- Closes the top, front and back of a floor-standing control box with mains and 48 V inside.
- Datum: centre of the box floor's inner face; x to the right, y to the back, z up.
- Base: 480 mm long outside, end walls up to z 69. Its front and back flanges have their outer faces at y ±208.5, and the floor's lip is 16 mm high.
- M3 threads in each flange: at x ±226.5, z 45, and at x 0, z 10.
- Air: about 7 l/s must enter through the back, right of x 0, at no more than 2 m/s. Fingers must not get in.
- An earth wire ends on an M4 stud in the top, at x -150, y 84.
- Indoors, on the floor, within reach of hands.
- 300 a year.

The base has the end walls, so the lid is a plain U: top, front and back from one aluminium sheet with two bends. At 1.5 mm it is light to lift off, and laser cutting makes all the openings without a tool.

The walls stand against the base's flanges and run down past the floor, 72 mm high in all. Six 3.4 mm holes meet the M3 threads. The middle ones sit low, where the floor's lip is the only thing behind them.

The air comes in through 32 upright slots, 4 mm wide and 36 mm long, centred at x 110. Together they give about 4,500 mm², so 7 l/s enters at 1.6 m/s. A finger doesn't pass a 4 mm slot. The slots start at z 22, above the lip, which would otherwise block them.

One 4 mm hole in the top takes the earth stud.

CAD program (CadQuery, mm):

```python
"""Box lid."""

import cadquery as cq

CLEAR = {3: 3.4, 4: 4.5, 5: 5.5, 6: 6.6, 8: 9}
BOX_L = 480
BOX_W = 420
BOX_H = 69
BOX_T = 1.5
LID_T = 1.5
LID_SCREWS = 453
LID_SCREW_Z = (45, 10)
VENT_W, VENT_PITCH = 4, 6.5
LID_VENTS = (32, 36, 40)
LID_VENT_X = 110
LID_EARTH_AT = (-150, 84)

LID_SPOTS = [(-LID_SCREWS / 2, LID_SCREW_Z[0]), (0, LID_SCREW_Z[1]), (LID_SCREWS / 2, LID_SCREW_Z[0])]


def vents(middles, count, length, z, y):
    """Rows of upright slots."""
    slots = cq.Workplane("XZ", origin=(0, y, 0))
    for middle in middles:
        slots = slots.union(
            cq.Workplane("XZ", origin=(middle, y, z))
            .rarray(VENT_PITCH, 1, count, 1)
            .slot2D(length, VENT_W, 90)
            .extrude(-LID_T)
        )
    return slots


y = BOX_W / 2 - LID_T
base = cq.Workplane("XY", origin=(0, 0, -BOX_T))
outside = (
    base.box(BOX_L, BOX_W, BOX_T + BOX_H + LID_T, centered=(True, True, False))
    .edges("|X and >Z")
    .fillet(2 * LID_T)
)
inside = (
    base.box(BOX_L, 2 * y, BOX_T + BOX_H, centered=(True, True, False))
    .edges("|X and >Z")
    .fillet(LID_T)
)
screws = (
    cq.Workplane("XZ")
    .pushPoints(LID_SPOTS)
    .circle(CLEAR[3] / 2)
    .extrude(BOX_W / 2 + 1, both=True)
)
earth = cq.Workplane("XY").center(*LID_EARTH_AT).circle(2).extrude(BOX_H + 2 * LID_T)

result = (
    outside.cut(inside)
    .cut(screws)
    .cut(earth)
    .cut(vents([LID_VENT_X], *LID_VENTS, y))
)
```
